Cools two power semiconductors in a fan-cooled supply. Heights are from the board's top, lengths from the sink's middle, in mm.
- Devices: 16 wide, 21 high, side by side on one flat face; screw axes at ±8.5, height 19.5.
- M3 x 10 screws; pad, device and washer take up 5.9 of their length.
- Heat: 18 W for the pair. The air enters at 50 °C and runs along the sink; aim for about 100 °C at the sink.
- Two 1.5 solder pins at ±13.5, 2.5 behind the flat face. They are knurled to 1.7 and pressed 4 deep into 1.5 holes. Their collars carry the sink at height 2.5.
- A temperature sensor, 2.2 x 5.5, enters from below at the middle, also 2.5 behind the face.
- Room: up to height 32.8, and 15.7 back from the flat face.
- Three in each supply, 60,000 a year.

Air along the length and a constant section point to an extrusion: aluminium 6063-T6, sawn to 35 mm, then drilled and tapped in a jig.

The web is 5 mm thick. That gives the screws 4.1 mm of thread and leaves 1.25 mm of metal on each side of the sensor's hole. Nine fins stand behind it, 1 mm thick and 10.5 long at 3.2 pitch, and together they come to 15.5 mm of depth. The top is at 31.8, 1 mm below the limit.

The fins skip the screws' height. A 3.4 mm gap there lets the drill and tap run right through without touching a fin.

About 0.008 m² is exposed to the air. For 18 W at 50 K over the inlet that asks for 18 / (0.008 x 50) = 45 W/m²K. I expect that from a brisk flow in 2.2 mm channels, but it has to be measured.

The part in CadQuery (millimetres):

```python
"""Heat sink."""

import cadquery as cq

THREAD = 3
SINK_LIFT = 2.5
SINK_PIN = 1.5
SINK_PIN_DEPTH = 4
DEVICE_Z = 19.5
WEB, FIN_T, FIN_L, FIN_PITCH, FINS, SCREW_GAP = 5, 1, 10.5, 3.2, (5, 4), 3.4  # fins below and above the gap for the screws
SENSOR_HOLE = 2.5
SENSOR_DEPTH = 6
COMB = (35, (-8.5, 8.5), (-13.5, 13.5))

length, screws, pins = COMB
levels = [DEVICE_Z + way * ((SCREW_GAP + FIN_T) / 2 + i * FIN_PITCH) for way, count in zip((-1, 1), FINS) for i in range(count)]
top = levels[-1] + FIN_T / 2

web = (
    cq.Workplane("XZ")
    .center(0, (top + SINK_LIFT) / 2)
    .rect(WEB, top - SINK_LIFT)
    .extrude(length / 2, both=True)
)
fins = (
    cq.Workplane("XZ")
    .pushPoints([(-(WEB + FIN_L) / 2, z) for z in levels])
    .rect(FIN_L, FIN_T)
    .extrude(length / 2, both=True)
)
sink = web.union(fins).edges("|Y").fillet(0.4)

screw_holes = (
    cq.Workplane("YZ")
    .pushPoints([(y, DEVICE_Z) for y in screws])
    .circle(THREAD / 2)
    .extrude(WEB + FIN_L, both=True)
)
bottom = cq.Workplane("XY", origin=(0, 0, SINK_LIFT))
pin_holes = bottom.pushPoints([(0, y) for y in pins]).circle(SINK_PIN / 2).extrude(SINK_PIN_DEPTH + 0.5)
sensor_hole = bottom.circle(SENSOR_HOLE / 2).extrude(SENSOR_DEPTH)

result = sink.cut(screw_holes).cut(pin_holes).cut(sensor_hole)
```
